- Two of these, diagonally opposed, locate a lab plate on a steel deck. Each instrument needs two, so 600 a year.
- Datum: the corner of the plate's nest on the deck, with the plate toward +x and +y.
- Plate: 127.76 x 85.48 in a nest of 128.3 x 86.1, with a flange 2.41 high and corners of about 3 radius.
- Heaters below push the plate up; this corner must hold down 4 N, yet let the plate go by hand.
- The plate is lifted 10 and drawn out over the corner.
- M3 threads in the deck at (-9, -5.5) and (7, -5.5). The position must be adjustable by 0.5 each way at assembly.
- Another plate's locator leaves 14.8 of room toward -x.
- Ethanol wipes and UV.

This piece guides, locates and holds down, all in a small space. It is an L milled from 6061-T6 and anodised, 26 x 22 and 8 high, so a plate lifted by 10 clears it.

The two inner walls have a 1.2 chamfer on top to lead the plate in. A 6.4 relief where they meet keeps the plate's own corner from touching first. The screws pass 4 mm holes, which gives the 0.5 each way, and their heads sink below the top.

A threaded M4 hole through the 14 thick end wall takes a ball plunger, 3.4 above the deck. Its ball stands out 0.8 and bears on the flange's top edge. With a 4 N spring and the plate centred, the ball's slope turns that into 4 x 0.99 / 0.76 = 5.2 N downward, more than the 4 N needed.

The part in build123d (millimetres):

```python
"""Left corner. Two of these, diagonally opposed, bound an SBS nest. Their screws leave 0.5 each way to set it at assembly."""

from build123d import *

LEAD_IN = 1.2
GUIDE_L, GUIDE_W, GUIDE_SIDE, GUIDE_H, GUIDE_SEAT, GUIDE_HOLES = 12, 10, 14, 8, 4.5, [(-9, -5.5), (7, -5.5)]
CLIP_Y, CLIP_Z = 7.5, 3.4  # a ball in each end wall holds the plate's flange down


def at(points, z=0, on=Location()):
    return [on * Pos(x, y, z) for x, y in points]


def under(points, z=0, on=Location()):
    return [place * FLIP for place in at(points, z, on)]


def facing(way, points):
    return [Location(Plane(point, z_dir=way)) for point in points]


FLIP = Rot(180, 0, 0)
HIGH = (Align.CENTER, Align.CENTER, Align.MAX)
CUT = Mode.SUBTRACT


def block(x, y, z, mode=Mode.ADD):
    """A box; each size is a pair of limits, or a width about the middle."""
    spans = [s if isinstance(s, tuple) else (-s / 2, s / 2) for s in (x, y, z)]
    with Locations(tuple(sum(s) / 2 for s in spans)):
        Box(*(abs(b - a) for a, b in spans), mode=mode)


def bore(places, d, depth, mode=CUT):
    with Locations(*places):
        Cylinder(d / 2, depth, align=HIGH, mode=mode)


with BuildPart() as corner:
    block((-GUIDE_SIDE, GUIDE_L), (-GUIDE_W, GUIDE_L), (0, GUIDE_H))
    fillet(corner.edges().filter_by(Axis.Z), 2)
    block((0, GUIDE_L), (0, GUIDE_L), (0, GUIDE_H), CUT)
    chamfer(corner.edges().group_by(Axis.Z)[-1].sort_by_distance((0, 0, GUIDE_H))[:2], LEAD_IN)
    bore(under([(1, 1)]), 6.4, GUIDE_H)  # relief for the plate's corner
    with Locations(*at(GUIDE_HOLES, GUIDE_H)):
        CounterBoreHole(2, 3.25, GUIDE_H - GUIDE_SEAT)
    bore(facing((1, 0, 0), [(0, CLIP_Y, CLIP_Z)]), 4, GUIDE_SIDE)

result = corner.part
```
